Coolant spray must not get in where the motor's connector box meets the housing (IP65). You are designing the seal for that joint, 12,000 a year.

Datum is the middle of the box. Its rim is 54.5 mm square with 3.5 mm corner radii and walls 2.5 mm thick. It sits on a flat, painted band of the housing. At each corner of a 44 mm square a foot of the box, up to 5.4 mm thick, passes through the joint and carries an M3 screw. The feet stop the joint at a gap of 0.8 mm.

Inside, the cable bushing's collar is 18 mm across and centred 15 mm to the rear of the datum. The seal must not lie under it. Expect oil mist and a warm housing, about 93 °C.

Oil and about 93 °C point to nitrile rubber, and a flat joint to sheet cut on a steel-rule die. Sheet of 1 mm, closed to the feet's 0.8 mm, is squeezed by 20 per cent whatever the screws' torque.

The outline matches the box: 54.5 mm square with 3.5 mm corners. Along the sides the band is 3.1 mm wide, so the whole 2.5 mm wall bears on rubber with a little to spare. Before it is squeezed, its inner edge lies 24.15 mm from the middle, just beside the bushing's collar at 24 mm.

At the corners the opening is cut off diagonally. That leaves about 3.5 mm of rubber inside each foot, which holds the sheet together there. The 2.5 mm between foot and outer edge lies under the box's wall and carries the seal past the foot. The holes are 5.5 mm and fit closely round the feet, which keep the gasket in place.

CAD program (build123d, mm):

```python
"""Box gasket."""

import math
from build123d import *

GASKET_T = 1
BOX_W = 54.5
BOX_R = 3.5
BOX_SCREWS = 44
COLUMN_D = 5.5


def turned(point, degrees):
    c, s = math.cos(math.radians(degrees)), math.sin(math.radians(degrees))
    return (point[0] * c - point[1] * s, point[0] * s + point[1] * c, *point[2:])


def around(point, count, start=0):
    return [turned(point, start + 360 * k / count) for k in range(count)]


def square_of(pitch):
    return around((pitch / 2, pitch / 2), 4)


def figure(corners, plane=Plane.XY):
    """A sketch through corners (x, y), or (x, y, radius) where one is rounded."""
    with BuildSketch(plane) as sketch:
        Polygon(*[corner[:2] for corner in corners], align=None)
        for radius in {corner[2] for corner in corners if len(corner) > 2}:
            spots = [Vector(corner[:2]) for corner in corners if corner[2:] == (radius,)]
            fillet([v for v in sketch.vertices() if any((Vector(v) - spot).length < 1e-4 for spot in spots)], radius)
    return sketch.sketch


def gasket(outline, opening, holes, hole_d):
    """Drawn at the thickness of its sheet; the screws squeeze it to 0.8 mm."""
    with BuildPart() as sheet:
        with BuildSketch():
            add(outline)
            add(opening, mode=Mode.SUBTRACT)
            with Locations(holes):
                Circle(hole_d / 2, mode=Mode.SUBTRACT)
        extrude(amount=GASKET_T)
    return sheet.part


def rounded_square(width, radius):
    return figure(around((width / 2, width / 2, radius), 4))


inner = BOX_W / 2 - 3.1
opening = figure([turned(corner, 90 * k) for k in range(4) for corner in ((inner, inner / 2 - 1, 2), (inner / 2 - 1, inner, 2))])

result = gasket(rounded_square(BOX_W, BOX_R), opening, square_of(BOX_SCREWS), COLUMN_D)
```
